A round cover closes a glove port on a hot cell and is held shut by a turning button, 6 mm thick, under an M8 x 16 wing screw. Your part carries that screw. It stands on the port's stainless plate, 128 mm from the port's axis. The cover has a radius of 106 mm, and its rim's top lies 30 mm above the plate. On each side, 20 mm from your axis, is a screw head 9.5 mm across that has to stay reachable. Hand-tightening pulls with about 1.25 kN. The front is wiped with disinfectant. Two per cell, so 40 a year.

The button has to lie flat on both this post and the cover's rim, so the post is 30 mm high, level with the rim. If it were shorter, the button would tip and bend the screw.

I turn it from 24 mm 304 bar, which welds to the stainless plate and stands disinfectant. That diameter leaves 10 mm to the cover and just over 3 mm to each neighbouring screw head, while giving the button a broad seat. Under 1.25 kN the ring of metal round the thread carries only about 3 MPa, so seat and weld decide the size, not strength.

The M8 thread is 13 mm deep. With the button under its head the screw reaches in 10 mm, so it clamps before it bottoms. Both ends have a 0.5 mm chamfer.

The model, in CadQuery:

```python
"""Latch post."""

import math
import cadquery as cq

PORT_COVER = (212, 30)
COARSE = {8: 1.25}


def pilot(d):
    """The drill that goes before a tap, and how much deeper it goes."""
    return round(d - COARSE[d] + 0.001, 1), 2.5 * COARSE[d]


def make_latch_post():
    high = PORT_COVER[1]
    d, depth = 8, 13
    core, past = pilot(d)
    bottom = high - depth - past
    tip = core / 2 * math.tan(math.radians(20))

    drill = (
        cq.Workplane("XZ")
        .moveTo(0, high)
        .lineTo(core / 2, high)
        .lineTo(core / 2, bottom)
        .lineTo(0, bottom - tip)
        .close()
        .revolve(360, (0, 0), (0, 1))
    )
    thread = cq.Workplane("XY", origin=(0, 0, high)).circle(d / 2).extrude(-depth)

    return (
        cq.Workplane("XY")
        .circle(24 / 2)
        .extrude(high)
        .edges("%CIRCLE")
        .chamfer(0.5)
        .cut(drill)
        .cut(thread)
    )


result = make_latch_post()
```
